Technicians reach a robot's fuses and boards through an opening in the flat top of its base. This part closes it. All positions are from the opening's centre.

- Opening: 256 x 82 mm, in painted ABS.
- Threads for four M4 screws lie at ±138 along and ±18 across. They sit in glued blocks and may be 0.2 mm off.
- A housing stands 47 mm ahead.
- Behind, the flat ends at 48 mm. Its rear corners are rounded, 19 mm in radius about points 127 mm out and 29 behind.
- A hand may press on the middle with 50 N. Leads lie 7 mm below the flat.
- It must match the painted base, indoors.
- Quantity: 60 a year.

A flat lid that lies on the deck is enough. It is laser-cut from 3 mm ABS and painted like the cover, with no tool.

At 294 x 92 mm it laps the opening by 19 mm at the ends, where the screws are, and by 5 mm along the sides. That leaves 1 mm to the housing in front and 2 mm of flat behind. Square rear corners would hang over the deck's rounded ones, so all corners get a 22 mm radius.

Under 50 N, a strip as wide as the 82 mm span sags about 50 x 82³ / (48 x 2,200 x 184) = 1.4 mm, well clear of the leads. The holes are 5 mm for M4, which takes up the glued blocks' error.

The model, in OpenSCAD:

```openscad
// Hatch.

$fn = 96;

CLEAR_4 = 4.5;  // ISO 273 clearance hole
HATCH = [294, 92];
HATCH_R = 22;
HATCH_BOLTS = [276, 36];
LID_T = 3;
eps = 0.01;

// Round holes, from each point up.
module holes(d, depth, points) {
    for (p = points)
        translate([p[0], p[1], -eps])
            cylinder(d = d, h = depth + 2 * eps);
}

// The four corners of a rectangular hole pattern.
function grid(size) =
    [for (t = [1, -1], s = [1, -1]) [s * size[0] / 2, t * size[1] / 2]];

module hatch() {
    difference() {
        linear_extrude(LID_T)
            offset(r = HATCH_R)
                square([HATCH[0] - 2 * HATCH_R, HATCH[1] - 2 * HATCH_R], center = true);
        holes(CLEAR_4 + 0.5, LID_T, grid(HATCH_BOLTS));
    }
}

hatch();
```
